In a small 25 bar gear pump for transmission fluid, the driven gear spins on a fixed pin at up to 3,200 rpm, either way round, for 10 s at a time. Taking the pump's joint face as zero, the gear fills a pocket 5.03 mm deep and has a 6.00 mm bore; beyond the pocket's floor a reamed 6.00 mm hole in the aluminium body runs on to 15 mm, and a flat plate closes the pocket at zero and gives the pin no support. Oil pressure loads the gear sideways with 2.5 × 15 × 5 = 188 N, and the pump maker uses 5,000 pins a year.

With no support from the plate, the pin is a short cantilever that is also a bearing. It is turned from 100Cr6, hardened through to 60 HRC, and ground.

The gear runs on a 5.97 mm journal with 0.03 mm of clearance for oil. The load acts about 3 mm from where the pin is gripped, so the bending stress is 188 × 3 / 20.9 = 27 N/mm². Wear matters more than strength here, hence the bearing steel.

The rest of the pin is 6.03 mm, a 0.03 mm press over about 8 mm of hole. Aluminium grows more than steel, but 60 K of warming loosens a 6 mm fit by only 0.004 mm. Journal and seat are ground in one plunge, which keeps them in line.

The inner end tapers to 5.4 mm over 1 mm, so it enters the hole straight. The outer end has a small chamfer for the gear. At 14 mm long, the pin can sit 0.3 mm below the joint face and never hold the plate off.

CAD program (build123d, mm):

```python
"""Idler shaft. z = 0 is its outer end, 0.3 mm below the pump's joint face; z runs into the body."""

from build123d import *

GEAR_W = 5
SHAFT_D = 6
RUN_FIT = 0.03
IDLER_FIT = 0.03
IDLER_L = 14


def half_section(*points):
    """The section of a round piece, from (diameter, z) corners."""
    with BuildSketch(Plane.XZ, mode=Mode.PRIVATE) as section:
        Polygon(*[(d / 2, z) for d, z in points], align=None)
    return section.sketch


JOURNAL_D = SHAFT_D - RUN_FIT
IDLER_SEAT_D = SHAFT_D + IDLER_FIT
IDLER_SHAFT = [(JOURNAL_D - 0.8, 0), (JOURNAL_D, 0.4), (JOURNAL_D, GEAR_W), (IDLER_SEAT_D, GEAR_W + 0.2), (IDLER_SEAT_D, IDLER_L - 1), (SHAFT_D - 0.6, IDLER_L)]

with BuildPart() as shaft:
    revolve(half_section((0, 0), *IDLER_SHAFT, (0, IDLER_L)))

result = shaft.part
```
